This part forms the floor, nose and tail of a tracked robot's sealed hull, between side walls whose inner faces are 367.3 mm apart and which are cut to follow its outline. From the midpoint between the axles at ground level (x rearward, z up), it runs from a top plate ending at x −378, z 226 to 232, to a tail plate ending at x 384, z 194 to 200; it must clear two 80 mm motors on an axis at x 322, z 135, give a level floor below z 85 from x −290 to 70, and hold an M16 camera with a 24 mm flange in the nose at z 135, another in mid-tail at z 172, and an M8 cable gland 42 mm to its right. It stays 70 mm off the ground, keeps water out, and may rest across a kerb under the robot's 74 kg; we need 100 a year.

Water is the first concern, so the whole underside is one strip, about 1.06 m long when flat. No seam crosses the belly; its edges are welded to the side walls and end plates. I use 2.28 mm 5052-H32, which folds and welds well, laser-cut with its two tail holes and then bent ten times at 4 mm inside radius. The nose camera's hole is cut after bending: its edge is only 4.3 mm from the start of a bend, which would pull it out of round and spoil the face that the camera seals on.

The level floor lies at z 82. Under the motors the sheet drops to z 77: their lowest point is z 95 and the inside of the sheet is at 79.3, which leaves 15.7 mm. The stretch ahead of them is at z 106, a level that would cut into the motors if it ran on.

The nose has an upright face 30 mm high. After its two bends about 25 mm stays flat, enough for the camera's 24 mm flange.

A kerb that runs crosswise meets the tracks and never reaches the belly. One that runs lengthwise between the tracks bears on the sheet, which must then span the 367.3 mm between the side walls. A straight kerb touches it at the front end of the floor and at the drop under the motors. Even if the drop took all 726 N in mid-width, the bending would be 726 × 367.3 / 4 = 66.7 N m. With its two slopes the drop is a channel 29 mm deep, with a section modulus of about 1400 mm³, so it sees 48 MPa against a yield of about 160 MPa. The front end of the floor has the whole nose folded up ahead of it, and is stiffer.

CAD program (FreeCAD, mm):

```python
"""Belly pan."""

import math

import FreeCAD as App
import Part
from FreeCAD import Vector

HULL_Y, PLATE_T, PAN_T, BEND_R = 190, 6.35, 2.28, 4
HULL_IN = HULL_Y - PLATE_T
TOP_Z = 232
TAIL_Z = 200
FLOOR_Z = 82
NOSE_X = -380
TAIL_X = 386
BELLY = [(NOSE_X, TOP_Z), (NOSE_X, 210), (-415, 150), (-415, 120), (-378, FLOOR_Z), (120, FLOOR_Z), (142, 106),
         (252, 106), (282, 77), (358, 77), (TAIL_X, 106), (TAIL_X, TAIL_Z)]
TAIL_CAMERA_Z = 172
MAST_GLAND_Y = 42
X = Vector(1, 0, 0)
Y = Vector(0, 1, 0)


def outline(corners):
    """A polygon with rounded corners; each corner is a point and its own radius."""
    points = [at for at, _ in corners]
    bends = []
    for (at, r), last, following in zip(corners, points[-1:] + points[:-1], points[1:] + points[:1]):
        before = (at - last).normalize()
        after = (following - at).normalize()
        if r:
            half = before.getAngle(after) / 2
            setback = r * math.tan(half)
            middle = at + (after - before).normalize() * (r / math.cos(half) - r)
            bends.append((at - before * setback, middle, at + after * setback))
        else:
            bends.append((at, None, at))
    edges = []
    for (start, middle, end), following in zip(bends, bends[1:] + bends[:1]):
        if middle is not None:
            edges.append(Part.Arc(start, middle, end).toShape())
        edges.append(Part.LineSegment(end, following[0]).toShape())
    return Part.Face(Part.Wire(edges))


def folded(points, t, y):
    """The section, at y, of a bent sheet whose outside runs through the (x, z) points, with the metal on their left."""
    normal = -Y
    path = [Vector(px, y, pz) for px, pz in points]
    ways = [(b - a).normalize() for a, b in zip(path, path[1:])]
    outside, inside = [], []
    for at, before, after in zip(path, ways[:1] + ways, ways + ways[-1:]):
        turn = before.cross(after).dot(normal)
        inner = at + normal.cross(before + after) * (t / (1 + before.dot(after)))
        radii = (0, 0) if abs(turn) < 1e-6 else (BEND_R + t, BEND_R) if turn > 0 else (BEND_R, BEND_R + t)
        outside.append((at, radii[0]))
        inside.append((inner, radii[1]))
    return outline(outside + inside[::-1])


NOSE_CAMERA = Vector(BELLY[2][0], 0, (BELLY[2][1] + BELLY[3][1]) / 2)  # level: it sees the ground from 80 ahead of the tracks

pan = folded(BELLY, PAN_T, -HULL_IN).extrude(Y * (2 * HULL_IN))
pan = pan.cut(Part.makeCylinder(16.4 / 2, PAN_T, Vector(TAIL_X - PAN_T, 0, TAIL_CAMERA_Z), X))
pan = pan.cut(Part.makeCylinder(8.4 / 2, PAN_T, Vector(TAIL_X - PAN_T, MAST_GLAND_Y, TAIL_CAMERA_Z), X))
pan = pan.cut(Part.makeCylinder(8.2, 2 * PAN_T, NOSE_CAMERA, X))

result = pan
Part.show(result)
```
